When a breaker trips, its handle must go back to off by itself and draw the latch home. One spring per pole does this.

Positions are from the handle's axis with the handle off; "back" is towards the rail.

- Torque on the handle: at least 9 N mm at off, at most 20 N mm at on, 90° further.
- Turning the handle on winds the spring up.
- It surrounds a fixed boss of 5.2 mm and the handle's 4.8 mm hub.
- Space along the axis: 6.7 mm. Space around it: 6 mm radius, and 12 mm back at the supports.
- Fixed support: a ledge 3.5 mm below the axis, from 6 to 10.6 mm back.
- Handle support: a 1.8 mm peg, 3.5 back and 4.25 above the axis, pushed from below.
- 4,000 operations, indoors.
- 200,000 a year.

A torsion spring suits a space that is a ring around a shaft. The torque may only double over the 90° stroke, so the spring must be soft and already wound when the handle is off.

Wire of 0.5 mm on a 6.2 mm mean diameter with 9.5 turns gives about 20 N mm per turn. Wound up half a turn on fitting, it gives 10 N mm at off and 15 at on. These sizes and the program show it fitted, with the handle off. It must be coiled with 9 turns on a 6.54 mm mean diameter (6.2 x 9.5 / 9), its legs on the same side and pointing opposite ways; coiled as drawn, it would give no torque at off. The bending stress at on is 15 / 0.0123, about 1,220 MPa, which spring steel wire of this size carries.

The coil is 6.2 mm long at a pitch of 0.6, so its turns do not rub. Winding up shrinks the inside to about 5.5 mm, still clear of the 5.2 mm boss. The half turn puts the legs on opposite sides, both pointing back: 9 mm to reach the ledge, 4.8 to pass under the peg.

CAD program (build123d, mm):

```python
"""Return spring as fitted with the handle off, wound up half a turn; not its free shape.

The handle's axis is z, back is +y and up is -x.
"""

from build123d import *

RETURN_WIRE = 0.5
RETURN_R = 3.1
RETURN_PITCH = 0.6
RETURN_TURNS = 9.5
RETURN_LEGS = (9, 4.8)


def discs(radius, *centres, mode=Mode.ADD):
    with Locations(*centres):
        Circle(radius, mode=mode)


wire = RETURN_WIRE
radius = RETURN_R
pitch = RETURN_PITCH
turns = RETURN_TURNS
legs = RETURN_LEGS

with BuildPart() as winding:
    with BuildSketch(Plane.XZ) as section:
        discs(wire / 2, (radius, 0))
    sweep(path=Edge.make_helix(pitch, pitch * turns, radius, lefthand=True), is_frenet=True)
    extrude(section.sketch, amount=-legs[0])
    extrude(Pos(0, 0, pitch * turns) * Rot(0, 0, -360 * turns) * section.sketch, amount=legs[1])

result = winding.part
```
